A lifting column slides inside a fixed one on a ball rail at its left. On the right we need a part that normally carries nothing, but catches the inner column when somebody knocks the machine.

Measure from the fixed wall's inner face, on the centre line of the inner column's groove, at the lower end of the seat. The seat is 2.5 deep and 175 tall, and reaches 10 to the front and 4 to the back. The inner column's side runs 3 off the wall; its groove is 5.6 wide and 3.5 deep, and travels 122 up and down. The wall has countersunk holes for M2 x 8 screws from outside: on the centre line at heights 25 and 168, and 6.5 in front of it at 8.5 and 153. The wall is 6 thick. No grease gets there. We need 2,000 a year.

The part must stay clear in normal running and rub without grease in a knock, so it is acetal. Its section is constant, so it is extruded, sawn to 175, and drilled and tapped in a jig.

The body is 13.6 wide, 0.2 less than the seat on each side, and 5 thick. Half of that sits in the wall; the other half leaves 0.5 to the moving column. A tongue 4.8 wide enters the groove with 0.4 on each flank and 0.4 at its tip, so the ball rail alone guides until something gives.

The M2 threads run right through. The screws pass the 3.5 mm of wall left under the seat and have 4.5 mm of thread in the acetal, which is enough for a part that carries no steady load. Their tips end inside the plastic and can't touch the groove.

CAD program (FreeCAD, mm):

```python
"""Guide strip."""

import FreeCAD as App
import Part
from FreeCAD import Vector

FOOT_H = 3
BASE_T = 6
BASE_TOP = FOOT_H + BASE_T
COLUMN_W = 74
COLUMN_H = 291
COLUMN_SIDE = 6
COLUMN_IN = COLUMN_W / 2 - COLUMN_SIDE
COLUMN_TOP = BASE_TOP + COLUMN_H
GUIDE_Y = -15
STRIP_L, STRIP_Y, STRIP_T, STRIP_SEAT = 175, (-10, 4), 5, 2.5  # an acetal strip is let into the right wall
STRIP_PLAY = 0.4  # its tongue runs free in the inner column's groove, and only catches knocks
STRIP_SCREWS_AT = [(-21.5, 133.5), (GUIDE_Y, 150), (-21.5, 278), (GUIDE_Y, 293)]
STRIP_SCREW_D = 2
INNER_W = 56
GROOVE_W, GROOVE_D = 5.6, 3.5
RIGHT = Vector(1, 0, 0)

STRIP = Vector(COLUMN_IN, GUIDE_Y, COLUMN_TOP - STRIP_L)


def slab(x, y, z):
    """A block between two values on each axis."""
    return Part.makeBox(x[1] - x[0], y[1] - y[0], z[1] - z[0], Vector(x[0], y[0], z[0]))


tip, flank = INNER_W / 2 - GROOVE_D + STRIP_PLAY - COLUMN_IN, GROOVE_W / 2 - STRIP_PLAY
strip = slab((STRIP_SEAT - STRIP_T, STRIP_SEAT), (STRIP_Y[0] + STRIP_PLAY / 2, STRIP_Y[1] - STRIP_PLAY / 2), (0, STRIP_L))
strip = strip.fuse(slab((tip, 0), (-flank, flank), (0, STRIP_L))).removeSplitter()

# threads for the screws, right through the strip
for y, z in STRIP_SCREWS_AT:
    start = Vector(COLUMN_IN + tip - 1, y, z) - STRIP
    strip = strip.cut(Part.makeCylinder(STRIP_SCREW_D / 2, COLUMN_SIDE - tip + 1, start, RIGHT))

result = strip
Part.show(result)
```
